Between a motor and the wheel hub that it drives runs one intermediate shaft, which takes torque from a gear at one end to a pinion near the other. Positions are from the gear case's face, positive toward the wheel.

- Ball bearing 15 x 32 x 9 mm, from -9 to 0.
- Needle bearing without inner ring, for a 12 mm journal, from 42.3 to 52.3.
- Hub: 72 internal teeth, module 1.5, profile shift 0.3, from 28 to 41; axes 43.5 mm apart.
- Driven gear: 15 mm bore, from -27.5 to -9, with two opposite 5 mm keyways. It goes on last, a press fit, when the wheel end is already shut in.
- The shaft enters from the wheel side, through a 19 mm hole that reaches from 0 to 27; beyond it the pocket is 28 mm wide.
- Room ends at -31 and 55.
- Torque: 12.5 N m rated, 31 N m when the brake closes.
- 400 a year, in grease.

Centres of 43.5 mm leave 72 - 58 = 14 teeth for the pinion. It is cut into the shaft, because a separate one of this size would have hardly any wall left over a keyway. A shift of 0.3 thickens the tooth roots. When the brake closes, the teeth take 31/0.0105 = 2.95 kN.

The needles run on the shaft itself, so I use 16MnCr5, turned, hobbed, case-hardened and ground on its seats.

From the teeth, 24.9 mm across, the shaft steps down both ways: 11.99 mm for the needles, and 18 then 15.01 mm toward the gear. The 18 mm part passes the 19 mm hole and its shoulder meets the ball bearing.

Nothing can back up the far end while the gear is pressed on. So the gear end stays soft and has an M5 thread, by which a stud draws the gear home. Two keyways, open at that end, let it slide over its keys, and a circlip groove secures it.

The seats are ground between centres, and a plain M5 hole would give the gear end no 60-degree seat, only the edge of its thread. So the hole's mouth is countersunk at 60 degrees to 7 mm across, which leaves 1 mm to the floor of each keyway and 8.3 mm of thread for the stud.

CAD program (build123d, mm):

```python
"""Countershaft. Its axis is z, positive toward the wheel; the gear case's face lies at z = -45."""

import math
from build123d import *

def at_angle(radius, angle, centre=(0, 0)):
    return (centre[0] + radius * math.cos(math.radians(angle)), centre[1] + radius * math.sin(math.radians(angle)))


BEARING_GRIP = 0.01  # on the diameter of a journal that turns under its load, k5
PITCH = {2.5: 0.45, 3: 0.5, 4: 0.7, 5: 0.8, 6: 1, 8: 1.25}  # ISO 261 coarse
TAP_DRILL = {2.5: 2.05, 3: 2.5, 4: 3.3, 5: 4.2, 6: 5, 8: 6.8}
RUN_OUT = 3  # pitches of drilled hole under a blind thread
CENTRE_HOLE = 3  # 60 degrees, for turning and grinding between centres
KEYWAY = {4: (2.5, 1.8), 5: (3, 2.3)}  # DIN 6885: depth in the shaft and in the hub
CIRCLIP_GROOVE = {11: 10.5, 15: 14.3}  # DIN 471
CIRCLIP_SLOT = 1.1
B6002 = (15, 32, 9)
HK1210 = (12, 16, 10)
SECOND_MODULE = 1.5
COUNTER_TEETH = 14
SHIFT, HUB_BACKLASH = 0.3, 0.05  # the pinion's teeth are shifted out, and the hub's by as much, which keeps the centres
COUNTER_TIP_D = SECOND_MODULE * (COUNTER_TEETH + 2 + 2 * SHIFT)
CASE_FACE = -45
GEAR_BACK = -72.5
GEAR_KEY, GEAR_KEY_ANGLES = (5, 16), (0, 180)  # two square-ended keys: 35 MPa at the rated torque, 87 when the brake closes
GEAR_FRONT = CASE_FACE - B6002[2]
COUNTER_ENDS = (-75, 8.5)
COUNTER_D = 18
COUNTER_TEETH_Z = (-17.5, -3.5)
DRAW_SCREW, DRAW_THREAD = 5, 10  # the threaded hole, by which the reduction gear is drawn onto its tight seat
DRAW_CENTRE = 7  # across the 60 degree centre in that hole's mouth, 1 mm clear of the keyways' floors
COUNTER_KEYWAY = (GEAR_KEY[0], GEAR_FRONT - COUNTER_ENDS[0] + GEAR_KEY[0])  # open at the shaft's end
COUNTER_KEYWAY_Z = GEAR_FRONT - COUNTER_KEYWAY[1] / 2
COUNTERSHAFT = [(0, COUNTER_ENDS[0]), (B6002[0] + BEARING_GRIP, COUNTER_ENDS[0], 0.3), (B6002[0] + BEARING_GRIP, CASE_FACE), (COUNTER_D, CASE_FACE),
                (COUNTER_D, COUNTER_TEETH_Z[0]), (COUNTER_TIP_D, COUNTER_TEETH_Z[0], 0.4), (COUNTER_TIP_D, COUNTER_TEETH_Z[1], 0.4),
                (HK1210[0] - 0.01, COUNTER_TEETH_Z[1]), (HK1210[0] - 0.01, COUNTER_ENDS[1], 0.8), (0, COUNTER_ENDS[1])]
BELOW = (Align.CENTER, Align.CENTER, Align.MAX)


def broken(corners):
    """The outline (radius, z) of a turned piece, with its chamfers."""
    points, out = [Vector(c[0] / 2, c[1]) for c in corners], []
    for k, corner in enumerate(corners):
        here, near = points[k], (points[k - 1], points[(k + 1) % len(points)])
        out += [here + (p - here).normalized() * corner[2] for p in near] if len(corner) > 2 else [here]
    return [(p.X, p.Y) for p in out]


def half_section(corners):
    with BuildSketch(Plane.XZ) as section:
        Polygon(*broken(corners), align=None)
    return section.sketch


def sleeve(bore, outside, low, high, edge=0):
    """Half the section of a plain ring or disc."""
    edge = (edge,) if edge else ()
    inner = edge if bore else ()
    return half_section([(bore, low, *inner), (outside, low, *edge), (outside, high, *edge), (bore, high, *inner)])


def circlip_groove(shaft, face):
    """Half the section of the groove whose upper flank lies at the face."""
    return sleeve(CIRCLIP_GROOVE[shaft], shaft + 1, face - CIRCLIP_SLOT, face)


def flank(module, teeth, shift, thinning, low_d, high_d):
    """Radius and angle from the tooth's middle along a 20 degree involute flank."""
    pressure = math.radians(20)
    base = module * teeth / 2 * math.cos(pressure)
    half = (math.pi / 2 + 2 * shift * math.tan(pressure) - thinning / module) / teeth + math.tan(pressure) - pressure
    first, last = (math.sqrt(max((d / 2 / base) ** 2 - 1, 0)) for d in (low_d, high_d))
    rolls = [first + (last - first) * k / 5 for k in range(6)]
    return [(base * math.hypot(1, roll), math.degrees(half - roll + math.atan(roll))) for roll in rolls]


def toothed(module, teeth, z, shift=0, thinning=0, root_d=None, tip_d=None):
    """The outline of a gear with a tooth on +x. Its tips stand over the blank, which gives them their diameter."""
    root_d = root_d or module * (teeth - 2.5 + 2 * shift)
    side = flank(module, teeth, shift, thinning, root_d, tip_d or module * (teeth + 2.1 + 2 * shift))
    step, foot = 360 / teeth, side[0][1]
    with BuildSketch(Plane.XY.offset(z)) as outline:
        with BuildLine():
            for k in range(teeth):
                rising, falling = ([at_angle(r, k * step + way * a) for r, a in side] for way in (-1, 1))
                Spline(*rising)
                Line(rising[-1], falling[-1])
                Spline(*falling[::-1])
                if side[0][0] > root_d / 2 + 0.01:
                    Line(at_angle(root_d / 2, k * step - foot), rising[0])
                    Line(falling[0], at_angle(root_d / 2, k * step + foot))
                CenterArc((0, 0), root_d / 2, k * step + foot, step - 2 * foot)
        make_face()
    return outline.sketch


def tooth_gaps(module, teeth, z, shift=0, thinning=0):
    with BuildSketch(Plane.XY.offset(z)) as gaps:
        Circle(module * (teeth / 2 + 3))
        add(toothed(module, teeth, 0, shift, thinning), mode=Mode.SUBTRACT)
    return gaps.sketch


def key_seat(shaft, key, z):
    """The floor of a keyway on the +x side of a shaft."""
    return Plane((shaft / 2 - KEYWAY[key[0]][0], 0, z), x_dir=(0, 0, 1), z_dir=(1, 0, 0))


def shaft_keyway(shaft, key, z):
    with BuildSketch(key_seat(shaft, key, z)) as keyway:
        SlotOverall(key[1], key[0])
    return keyway.sketch


def from_below(points, z):
    return [Location((x, y, z), (180, 0, 0)) for x, y in points]


def drilled(diameter, depth):
    Cylinder(diameter / 2, depth, align=BELOW, mode=Mode.SUBTRACT)


def tapped(size, depth):
    drilled(size, depth)
    drilled(TAP_DRILL[size], depth + RUN_OUT * PITCH[size])


def centred(across=CENTRE_HOLE):
    Cone(0, across / 2, across / 2 / math.tan(math.radians(30)), align=BELOW, mode=Mode.SUBTRACT)


with BuildPart() as shaft:
    revolve(half_section(COUNTERSHAFT), Axis.Z)
    revolve(circlip_groove(B6002[0], GEAR_BACK), Axis.Z, mode=Mode.SUBTRACT)
    extrude(tooth_gaps(SECOND_MODULE, COUNTER_TEETH, COUNTER_TEETH_Z[0], SHIFT, HUB_BACKLASH), COUNTER_TEETH_Z[1] - COUNTER_TEETH_Z[0], mode=Mode.SUBTRACT)
    for angle in GEAR_KEY_ANGLES:
        extrude(Rot(0, 0, angle) * shaft_keyway(B6002[0], COUNTER_KEYWAY, COUNTER_KEYWAY_Z), GEAR_KEY[0], mode=Mode.SUBTRACT)
    with Locations(*from_below([(0, 0)], COUNTER_ENDS[0])):
        tapped(DRAW_SCREW, DRAW_THREAD)
        centred(DRAW_CENTRE)
    with Locations((0, 0, COUNTER_ENDS[1])):
        centred()

result = shaft.part
```
